Three TO-220 transistors of a battery inverter share one cooler; there are four in each unit, so 200,000 a year. At full load each transistor gives off up to 5 W, for a minute at most. The air around is at 50 °C, with a light draught.

The cooler stands on a 1.6 thick circuit board. The transistors lean flat against one upright face, their 3.7 holes 16.5 above the board and 11 apart; the tabs are 1.3 thick. The board has two 3.2 holes, 22 apart, 10 behind that face. M3 × 6 screws are used at both places.

You have 20 behind the face and 40 of height. The next cooler follows at a pitch of 36 along the row. The metal tabs are live. The three on one cooler work in parallel, at one potential, but it can differ from cooler to cooler, so neighbouring coolers must not touch.

Because the heat lasts a minute at most, mass matters as much as surface. An extruded 6063-T6 profile, sawn 34 long, weighs about 29 g. It stores 29 × 0.9 = 26 J/K, so 15 W warms it by about 35 K in a minute, even with no air moving.

The section has a 5 thick spine, 34.7 high, a 4.5 thick foot and six fins, 1.4 thick. The 3.6 gaps between fins are open enough for the die and the draught. The length leaves 2 to the next cooler, so the tabs need no insulators.

Three M3 holes are tapped through the spine. At 16.5 high they come out midway between two fins, so the drill does not cut one. The screws reach 6 − 1.3 = 4.7 into the 5 of metal. Two more holes in the foot take the board's screws, 4.4 into 4.5. All five are drilled in a jig.

The part in FreeCAD (millimetres):

```python
"""Heat sink."""

import FreeCAD as App
import Part
from FreeCAD import Vector

SINK_L, SINK_H, SINK_W, SINK_SPINE, SINK_FOOT = 34, 34.7, 16, 5, 4.5
FIN_T, FIN_PITCH, FIN_COUNT, SINK_SCREW = 1.4, 5, 6, (10, 11)
FET_Y = (-11, 0, 11)
FET_HOLE_Z = 16.5


def sink_section():
    points = [(0, 0), (SINK_W, 0), (SINK_W, SINK_FOOT), (SINK_SPINE, SINK_FOOT)]
    for k in reversed(range(FIN_COUNT)):
        z = SINK_H - FIN_T - k * FIN_PITCH
        points += [(SINK_SPINE, z), (SINK_W, z), (SINK_W, z + FIN_T), (SINK_SPINE, z + FIN_T)]
    points[-1] = (0, SINK_H)  # the top fin runs flush with the spine
    return points


points = [Vector(x, -SINK_L / 2, z) for x, z in sink_section()]
section = Part.Face(Part.makePolygon(points + points[:1]))
part = section.extrude(Vector(0, SINK_L, 0))
long_edges = [e for e in part.Edges if abs(e.tangentAt(e.FirstParameter).y) > 0.5]
part = part.makeFillet(0.5, long_edges)

# tapped M3
fet_holes = [
    Part.makeCylinder(3 / 2, SINK_SPINE, Vector(0, y, FET_HOLE_Z), Vector(1, 0, 0))
    for y in FET_Y
]
screw_holes = [
    Part.makeCylinder(3 / 2, SINK_FOOT, Vector(SINK_SCREW[0], s * SINK_SCREW[1], 0))
    for s in (-1, 1)
]

result = part.cut(fet_holes + screw_holes)
Part.show(result)
```
